Behind each corner of a floating oven window, a coil spring pushes the window's shoe away from the door. The part wanted here keeps that spring in place and stops the shoe when the window is pushed back. It mounts in a 4.4 mm hole in the door's 1.5 mm stainless sheet. Measured from the sheet's inner face, the shoe rests at 10.3 mm and may come 3.5 mm closer. The spring has a 7.6 mm bore and closes solid at about 5 mm, which must never happen. At the stop it pushes with 9 N, and the 4.4 kg window may knock against the stops when the door is swung. The place reaches about 220 °C, and 1,200 are needed a year.

A plain stepped pin does both jobs. It is 304 stainless, which stands the heat and welds to the door. The body is 7 mm in diameter, so bright bar can be used as it comes; only the spigot is turned before the stud is parted off, all in one chucking.

The body is 10.3 − 3.5 = 6.8 mm long. Its flat end therefore meets the shoe exactly at the end of the allowed travel, 1.8 mm before the spring closes solid. In the 7.6 mm bore it leaves 0.3 mm all round, so the coils stay centred and don't bind.

The spigot is 4 mm in diameter, with 0.2 mm of play all round in its hole. At 1.5 mm long it ends flush with the sheet's far side, where it can be welded. The shoulder bears on the inner face, so knocks go into the sheet and not into the weld.

The model, in OpenSCAD:

```openscad
// Spring stud.

$fn = 96;

FRAME_T = 1.5;
GASKET_H = 9;
INNER_X = -35;
PANE_T = 12.7;
SHOE_WALL = 1.5;
FLOAT_OUT = 3.5;
STUD_D = 7;
SPIGOT_D = 4;
PANE_X = -GASKET_H - PANE_T / 2;
SHOE_T = PANE_T + 2 * SHOE_WALL;
SPRING_L = PANE_X - SHOE_T / 2 - INNER_X - FRAME_T;
eps = 0.01;

union() {
    cylinder(d = STUD_D, h = SPRING_L - FLOAT_OUT);
    translate([0, 0, -FRAME_T])
        cylinder(d = SPIGOT_D, h = FRAME_T + eps);
}
```
